This is the walking surface of a leg brace that has its own foot section, used indoors on hospital floors by wearers of up to 80 kg. Measured from the point under the ankle axis, with x toward the toe, the foot plate above ends at about x = 206 mm and is 85 mm wide at the ball of the foot; the sole should show about 3 mm beyond it there. The plate is polypropylene, which takes no cement, so the sole is stitched to it, with the seam inside the plate's edge. The heel cup's flat seat is a 17 mm radius round x = -24 mm, and its wall rises from there on a 22 mm radius. The cushioning between is flat underneath to x = 130 mm, then curves up on a 350 mm radius and thins from 4 mm to about 1 mm at its end, at x = 176 mm. The sole must follow it and go on along that radius to 10°, where it meets the plate, so that a stiff-ankled wearer can roll off the step. We need 150 a year.

The sole must grip, wear slowly and follow a gentle curve. Soling rubber 2 mm thick does this and needs no mould: it is cut flat, then takes the rocker as it is cemented to the cushioning and stitched to the plate.

The outline is 91 mm wide at the ball, which leaves a 3 mm edge at each side of the plate. The seam runs inside this edge, through sole and plate. The outline runs from x = -58 mm to about 209 mm, some 267 mm in all. The heel is about 68 mm wide at x = -24 mm, with 33 mm corners, so it reaches 17 mm past the cup's 34 mm wide seat at each side. It bears the cup on that seat only: further out the wall rises off the cushioning, and is about 8 mm clear of it at the sole's edge.

From x = 130 mm the upper face follows the 350 mm radius to 10° and then runs straight. This lifts the tip by about 8 mm. The thickness is the same throughout, so the whole part comes from one sheet.

The part in FreeCAD (millimetres):

```python
"""Outsole."""

import math
import FreeCAD as App
import Part
from FreeCAD import Vector

OUTSOLE_T = 2
SOLE_HEEL = (-58, 31, 33)  # the sole's rear end, its half width there, and its corners
TOE_END = 214
BALL_OUTER = -46
BALL_INNER = 45
FOREFOOT = [(112, BALL_OUTER, 150), (186, BALL_OUTER, 44), (TOE_END, 5, 40), (194, BALL_INNER, 34), (92, BALL_INNER, 80)]
ROCKER_X = 130
ROCKER_R = 350
TOE_SPRING = 10
K_FACTOR = 0.5
ROCKER_END = ROCKER_X + math.radians(TOE_SPRING) * (ROCKER_R + K_FACTOR * OUTSOLE_T)


def outline(corners):
    """The lines and arcs through corners (x, y, radius)."""
    arcs = []
    for i, (x, y, radius) in enumerate(corners):
        corner = Vector(x, y, 0)
        before = (Vector(*corners[i - 1][:2], 0) - corner).normalize()
        after = (Vector(*corners[(i + 1) % len(corners)][:2], 0) - corner).normalize()
        half = before.getAngle(after) / 2
        reach = radius / math.tan(half)
        middle = (before + after).normalize() * (radius / math.sin(half) - radius)
        arcs.append(Part.Arc(corner + before * reach, corner + middle, corner + after * reach))
    curves = []
    for i, arc in enumerate(arcs):
        curves += [Part.LineSegment(arcs[i - 1].EndPoint, arc.StartPoint), arc]
    return curves


def on_sheet(x, y, z):
    """Where the flat's point (x, y, z) lies after bending."""
    if x <= ROCKER_X:
        return Vector(x, y, z)
    centre = ROCKER_R + OUTSOLE_T
    angle = math.radians(TOE_SPRING) * min((x - ROCKER_X) / (ROCKER_END - ROCKER_X), 1)
    past = max(x - ROCKER_END, 0)
    r = centre - z
    return Vector(
        ROCKER_X + r * math.sin(angle) + past * math.cos(angle),
        y,
        centre - r * math.cos(angle) + past * math.sin(angle),
    )


def strip(x0, x1, y0, y1):
    """A plain strip, bent along the rocker."""
    edges = [Part.makeLine(on_sheet(x, y0, 0), on_sheet(x, y0, OUTSOLE_T)) for x in (x0, x1)]
    for z in (0, OUTSOLE_T):
        a, b, c, d, e = [on_sheet(x, y0, z) for x in (x0, ROCKER_X, (ROCKER_X + ROCKER_END) / 2, ROCKER_END, x1)]
        edges += [Part.makeLine(a, b), Part.Arc(b, c, d).toShape(), Part.makeLine(d, e)]
    profile = Part.Face(Part.Wire(Part.sortEdges(edges)[0]))
    return profile.extrude(Vector(0, y1 - y0, 0))


def crossing(curve, x):
    """The curve's parameter at x."""
    if isinstance(curve, Part.LineSegment):
        a, b = curve.StartPoint, curve.EndPoint
        y = a.y + (b.y - a.y) * (x - a.x) / (b.x - a.x)
    else:
        circle = curve.toShape().Curve
        centre = circle.Center
        middle = curve.value((curve.FirstParameter + curve.LastParameter) / 2)
        y = centre.y + math.copysign(math.sqrt(circle.Radius**2 - (x - centre.x) ** 2), middle.y - centre.y)
    return curve.parameter(Vector(x, y, 0))


def laid(curve, a, b, z):
    """The curve's part from a to b, laid on the bent sheet at level z."""
    points = [curve.value(a + (b - a) * k / 10) for k in range(11)]
    spots = [on_sheet(p.x, p.y, z) for p in points]
    in_bend = ROCKER_X < points[5].x < ROCKER_END
    level = all(abs(p.y - points[0].y) < 1e-6 for p in points)
    if in_bend and not level:
        spline = Part.BSplineCurve()
        spline.interpolate(Points=spots, Parameters=[float(k) for k in range(11)])
        return spline.toShape()
    if in_bend or not isinstance(curve, Part.LineSegment):
        return Part.Arc(spots[0], spots[5], spots[10]).toShape()
    return Part.makeLine(spots[0], spots[10])


def bent(curves):
    """The flat blank, bent along the rocker, with its edges square to the sheet."""
    low, high = -0.5, OUTSOLE_T + 0.5
    knife = []
    for curve in curves:
        start = curve.value(curve.FirstParameter)
        end = curve.value(curve.LastParameter)
        x0, x1 = sorted((start.x, end.x))
        marks = [crossing(curve, x) for x in (ROCKER_X, ROCKER_END) if x0 + 1e-4 < x < x1 - 1e-4]
        marks = [curve.FirstParameter, *sorted(marks), curve.LastParameter]
        lower = [laid(curve, a, b, low) for a, b in zip(marks, marks[1:])]
        upper = [laid(curve, a, b, high) for a, b in zip(marks, marks[1:])]
        if isinstance(curve, Part.LineSegment) and abs(start.y - end.y) < 1e-6:
            # a side along X stays flat through the bend
            ends = [Part.makeLine(on_sheet(p.x, p.y, low), on_sheet(p.x, p.y, high)) for p in (start, end)]
            knife.append(Part.Face(Part.Wire(Part.sortEdges(lower + upper + ends)[0])))
        else:
            knife += [Part.makeRuledSurface(p, q) for p, q in zip(lower, upper)]
    shell = Part.makeShell(knife)
    shell.sewShape()
    sheet = strip(SOLE_HEEL[0] - 1, TOE_END + 1, BALL_OUTER - 1, BALL_INNER + 1)
    pieces, _ = sheet.generalFuse([shell])
    # the sole is the larger piece, the rest is the trimmed border
    return max(pieces.Solids, key=lambda solid: solid.Volume)


end, half, corner = SOLE_HEEL
flat = outline([(end, -half, corner), *FOREFOOT, (end, half, corner)])

result = bent(flat)
Part.show(result)
```
